A pair of these forms the forearm of a model excavator, one on each side of a boom 9.5 mm wide. Their axes lie 10 mm either side of the boom's middle, and a syringe's thumb pad, 9 mm wide, moves between them.

From the pivot, along the bar:
- 0: a 5 mm dowel that turns with the bar and is pushed in by thumb.
- 26 mm up: a 0.8 mm wire tie passes through both bars and the syringe plunger and must turn freely. It pushes the pair with up to 25 N.
- 80 mm down: the fork's dowel, gauged 5.00 to 5.07 mm. A pupil turns the fork by hand to any angle and it must stay there. The payload asks 19 N mm of the pair. If forced, it should slip, not break.

The fork is pushed together dry, by hand. Quantity: 8,000 a year, for classroom use.

The hard part is the lower hole, which must grip a dowel, let it turn by hand and still go together under a pupil's push. A full 10 mm of tight hole would be too stiff. I ream only a 3 mm land in the middle, to 4.92 mm, and ease the rest to 5.1, which also starts the dowel square. On the gauged rod the land is 0.08 to 0.15 mm tight. The holding torque is to be tested.

The bar is 10 x 10 mm pine, 116 long, crosscut and drilled in one jig so that the pair match. At 20 mm between axes the gap is 10 mm, which clears the boom by 0.25 a side and the pad by 0.5.

The pivot hole is 5.0 mm for a thumb push. The tie hole is 2 mm, so that the wire turns freely, and lies 5 mm from the top end. The tie's push bends each bar with 12.5 x 26 = 325 N mm at the pivot hole, about 2 MPa.

The model, in FreeCAD:

```python
"""Dipper bar."""

from math import radians, tan
import FreeCAD as App
import Part
from FreeCAD import Vector

STICK = 10
DOWEL_D = 5
PUSH_D = DOWEL_D  # a pivot dowel goes in under a thumb
SLIP_D = 5.1  # either side of the tight land; starts the fork dowel square
GRIP_L = 3  # the reamed land that grips the fork dowel, short enough to push on and turn by hand
BAR_GRIP_D = 4.92
LEAD_IN = 0.3  # at the mouths of dowel holes and on the ends of dowels
DRILL_POINT = 118
BAR_HEAD, BAR_SPAN, BAR_END = 31, 80, 5
TIE_ARM = BAR_HEAD - BAR_END
BAR_TIE_D = 2
ACROSS = Vector(0, 1, 0)


def revolved(points):
    """Turn a closed profile of (radius, y) points about the y axis."""
    outline = [Vector(r, y, 0) for r, y in points]
    face = Part.Face(Part.makePolygon(outline + outline[:1]))
    return face.revolve(Vector(0, 0, 0), ACROSS, 360)


def dowel_hole(d, width=STICK):
    """Across a stick along y, with a lead-in at both mouths."""
    r, face = d / 2, width / 2
    return revolved([(0, -face), (r + LEAD_IN, -face), (r, LEAD_IN - face), (r, face - LEAD_IN), (r + LEAD_IN, face), (0, face)])


def drill_point(d):
    return d / 2 / tan(radians(DRILL_POINT / 2))


def grip_hole(d, width=STICK):
    """For the fork dowel: eased from both mouths, down to a short tight land in the middle."""
    ease, land, face = SLIP_D / 2, GRIP_L / 2, width / 2
    side = [(d / 2, land), (ease, land + drill_point(SLIP_D - d)), (ease, face - LEAD_IN), (ease + LEAD_IN, face), (0, face)]
    return revolved([(r, -y) for r, y in reversed(side)] + side)


bar = Part.makeBox(STICK, STICK, BAR_HEAD + BAR_SPAN + BAR_END, Vector(-STICK / 2, -STICK / 2, -BAR_SPAN - BAR_END))
bar = bar.cut(dowel_hole(PUSH_D))
bar = bar.cut(grip_hole(BAR_GRIP_D).translated(Vector(0, 0, -BAR_SPAN)))
bar = bar.cut(Part.makeCylinder(BAR_TIE_D / 2, 2 * STICK, Vector(0, -STICK, TIE_ARM), ACROSS))

result = bar
Part.show(result)
```
